A lamp on a welding robot's elbow shows that the drives are live. Something has to hold the lamp and lead its cable up to it.

Datum: midway between two M5 threads in a flat pad on top of the elbow, 96 mm apart along x. x is to the right, y forward. The pad runs from x = -59 to 59 and from y = -20 to 14; round it the elbow lies 10 mm or more lower.
- Lamp: a 30 mm tube along x, its axis at y = -30, about 0.2 kg. It has M4 threads in its underside at x = 4 and x = 46.
- Its 6 mm lead enters from below at x = 62.
- The lead leaves the side of a box at x = 132, y = 50, 77 mm below the pad. It must be tied at two places on the way.
- The arm moves quickly and stops hard, and spatter falls on it.
- Build rate 1,500 a year.

One piece can do both jobs: a foot that carries the lamp and an arm that carries the lead. I laser cut it from 4 mm S355 and give it a single bend, then paint it. Steel of that thickness doesn't mind spatter, and a 0.2 kg lamp hardly loads it.

The foot lies on the pad under both M5 screws. A tongue reaches back under the tube to its two M4 screws, which go in from below. The tongue stops at x = 55, so the lead's entry at 62 stays open.

From x = 72 the sheet goes on as an arm, 18 mm wide and 60 long, bent 14° down toward the box from which the lead rises. The lead lies under it, with ties 10 and 54 mm along. The bend's inside radius is 4 mm, equal to the thickness.

The model, in FreeCAD:

```python
"""Lamp bracket. The datum between the M5 threads is at x = 0, y = -68 here, and z = 0 is the pad."""

import math

import FreeCAD as App
import Part
from FreeCAD import Vector

ELBOW_UP = 190
CLEAR = {3: 3.4, 4: 4.5, 5: 5.5, 6: 6.6, 8: 9, 10: 11, 12: 13.5, 16: 18}
LAMP_PAD = ELBOW_UP + 101
LAMP_Y = -98


def outline(corners):
    """A wire in XY from corners (u, v) or (u, v, radius)."""
    points, edges, ends = [Vector(c[0], c[1], 0) for c in corners], [], []
    for k, corner in enumerate(corners):
        p, r = points[k], corner[2] if len(corner) > 2 else 0
        a, b = (points[k - 1] - p).normalize(), (points[(k + 1) % len(points)] - p).normalize()
        half = a.getAngle(b) / 2
        ends.append((p + a * (r / math.tan(half)), p + (a + b).normalize() * (r / math.sin(half) - r), p + b * (r / math.tan(half))))
    for k, (start, middle, end) in enumerate(ends):
        if (start - ends[k - 1][2]).Length > 1e-6:
            edges.append(Part.LineSegment(ends[k - 1][2], start).toShape())
        if (end - start).Length > 1e-6:
            edges.append(Part.Arc(start, middle, end).toShape())
    return Part.Wire(edges)


def disc(u, v, r):
    return Part.Wire([Part.makeCircle(r, Vector(u, v, 0))])


LAMP_SCREWS = [(x, -68, LAMP_PAD) for x in (-48, 48)]
LAMP_FIXINGS = (4, 46)


def blank(corners, round_holes=()):
    """A flat outline less round holes (u, v, d)."""
    return Part.makeFace([outline(corners)] + [disc(u, v, d / 2) for u, v, d in round_holes], "Part::FaceMakerBullseye")


def folded(face, thick, at, radius, angle, flap):
    """A sheet on z = 0 that folds down along the line x = at. The flap is drawn from the end of the bend, where it starts at x = 0."""
    width = [v.Y for v in face.Vertexes if abs(v.X - at) < 1e-6]
    y0, y1 = min(width), max(width)
    hinge, axis = Vector(at, 0, -radius), Vector(0, 1, 0)
    edge = Part.Face(Part.makePolygon([Vector(at, y0, 0), Vector(at, y1, 0), Vector(at, y1, thick), Vector(at, y0, thick), Vector(at, y0, 0)]))
    sheet = face.extrude(Vector(0, 0, thick))
    bend = edge.revolve(hinge, axis, angle)
    end = flap.extrude(Vector(0, 0, thick)).translated(Vector(at, 0, 0)).rotated(hinge, axis, angle)
    return sheet.fuse(bend).fuse(end).removeSplitter()


LAMP_BRACKET = {"thick": 4, "at": 72, "radius": 4, "angle": 14}


def lamp_bracket_faces():
    """The foot under the lamp, and the arm that guides the lead, whose x starts at the end of the bend."""
    b = LAMP_BRACKET
    foot = [(-58, -56, 3), (-58, -80, 3), (-6, -80, 3), (-6, LAMP_Y - 9, 3), (55, LAMP_Y - 9, 3), (55, -84, 3), (b["at"], -84), (b["at"], -66), (58, -66, 2),
            (58, -56, 3)]
    fixings = [(x, y, CLEAR[5]) for x, y, _ in LAMP_SCREWS] + [(x, LAMP_Y, CLEAR[4]) for x in LAMP_FIXINGS]
    return blank(foot, fixings), blank([(0, -84), (60, -84, 3), (60, -66, 3), (0, -66)])


b, (foot, arm) = LAMP_BRACKET, lamp_bracket_faces()

result = folded(foot, b["thick"], b["at"], b["radius"], b["angle"], arm)
Part.show(result)
```
